- Task: join a petrol engine to a hydraulic pump and keep their shafts in line, round a jaw coupling 67 mm in diameter.
- Engine flange (datum, 0 mm): raised pilot 110 mm in diameter and 5 mm high; four M10 threads on a 165 mm circle, at 45 degrees to the horizontal. The shaft stands out 92 mm.
- Pump: pilot 82.55 mm in diameter and 6 mm high; two bolts 106.4 mm apart, on the horizontal. The shaft stands out 43 mm.
- The shaft ends must be 20 mm apart.
- Load: 44 N m at 3,600 rpm, and part of the pump's 22 kg, which also has a mount of its own.
- The battery's earth cable and an earth strap connect here, so the part must conduct starter current.
- Room round the shafts: 75 mm radius at the pump's end, where hoses pass, and 100 mm at the engine's flange.
- Engine heat and vibration. 12 a year.

The shafts and their gap set the length: 92 + 20 + 43 = 155 mm. The load is small, so alignment and weight decide the rest.

I turn it from hollow 6061-T6 bar. The pump's pilot size, 82.6 mm, runs on as a straight bore and leaves 7.8 mm round the coupling. At the engine end it opens to 110.05 mm for 6 mm. Both pilots are cut in one chucking, so the shafts' offset doesn't depend on re-clamping. Their angle does: the pump's end face is turned with the part the other way round, and must be parallel to the flange's face within 0.05 mm.

The outside is 135 mm. That wall looks heavy, but the pump's M10 threads lie in it, 22 mm deep, with about 7 mm of metal inside them and 9 mm outside. In aluminium the housing weighs about 4.2 kg; steel would make it 12 kg.

A flange 190 mm across and 14 mm thick takes the four engine bolts, and an M8 thread in it the earth strap. The surface stays unpainted for contact.

The model, in build123d:

```python
"""Bell housing."""

import math
from build123d import *

UP = (0, 0, 1)
DOWN = (0, 0, -1)
AHEAD = (1, 0, 0)
LEFT = (0, 1, 0)


def sin(angle):
    return math.sin(math.radians(angle))


def cos(angle):
    return math.cos(math.radians(angle))


def circle_of(d, count, first=0):
    return [(d / 2 * cos(first + 360 * k / count), d / 2 * sin(first + 360 * k / count)) for k in range(count)]


def at(x, y, z, up=UP, along=None):
    """A place: the piece's z points to up, its x along."""
    return Location(Plane((x, y, z), x_dir=along or (LEFT if abs(Vector(up).X) > 0.9 else AHEAD), z_dir=up))


def stepped(z, *steps, inside=False, edge=1):
    """(radius, z) along steps of (diameter, length); every corner that stands out has a lead-in chamfer."""
    way, points = -1 if inside else 1, []
    for k, (d, length) in enumerate(steps):
        rise = [way * (d - steps[j][0]) / 2 if 0 <= j < len(steps) else 2 * edge for j in (k - 1, k + 1)]
        a, b = (min(edge, max(r, 0) / 2) for r in rise)
        points += [(d / 2 - way * a, z), (d / 2, z + a)] if a else [(d / 2, z)]
        z += length
        points += [(d / 2, z - b), (d / 2 - way * b, z)] if b else [(d / 2, z)]
    return points


CLEAR = {3: 3.2, 4: 4.5, 6: 6.6, 8: 9, 10: 11, 12: 13.5, 16: 17.5}  # clearance holes
SAE_A_PILOT = 82.55
SAE_A_BOLTS = 106.4
ENGINE_PILOT = 110
ENGINE_SHAFT_L = 92
PUMP_SHAFT_L = 43
SPIDER_T = 20
BELL_L, BELL_FLANGE_T, BELL_TAP = ENGINE_SHAFT_L + SPIDER_T + PUMP_SHAFT_L, 14, 22
BELL_BOLTS, PUMP_BOLTS = circle_of(165, 4, 45), circle_of(SAE_A_BOLTS, 2)
BELL_OUTSIDE = stepped(-BELL_L, (135, BELL_L - BELL_FLANGE_T), (190, BELL_FLANGE_T))
BELL_BORE = stepped(-BELL_L, (SAE_A_PILOT + 0.05, BELL_L - 6), (ENGINE_PILOT + 0.05, 6), inside=True)
BELL_EARTH = (-82.5, 0)


def outline(corners, r=0):
    """A face with straight sides; a corner is rounded by r, or by a third number of its own."""
    with BuildSketch() as face:
        Polygon(*[c[:2] for c in corners], align=None)
        for corner in corners:
            if radius := corner[2] if len(corner) > 2 else r:
                fillet(face.vertices().sort_by_distance((*corner[:2], 0))[0], radius)
    return face.sketch


def half_section(outside, bore=None):
    """The face that is revolved about z."""
    return Plane.XZ * outline([*outside, *reversed(bore or [(0, outside[0][1]), (0, outside[-1][1])])])


def bores(d, places, depth):
    """Holes in the part that is open, each going down from its place."""
    with Locations(*places):
        Cylinder(d / 2, depth, align=(Align.CENTER, Align.CENTER, Align.MAX), mode=Mode.SUBTRACT)


with BuildPart() as bell:
    revolve(half_section(BELL_OUTSIDE, BELL_BORE), Axis.Z)
    bores(CLEAR[10], [(*p, 0) for p in BELL_BOLTS], BELL_FLANGE_T)
    bores(10, [at(*p, -BELL_L, DOWN) for p in PUMP_BOLTS], BELL_TAP)
    bores(8, [(*BELL_EARTH, 0)], BELL_FLANGE_T)

result = bell.part
```
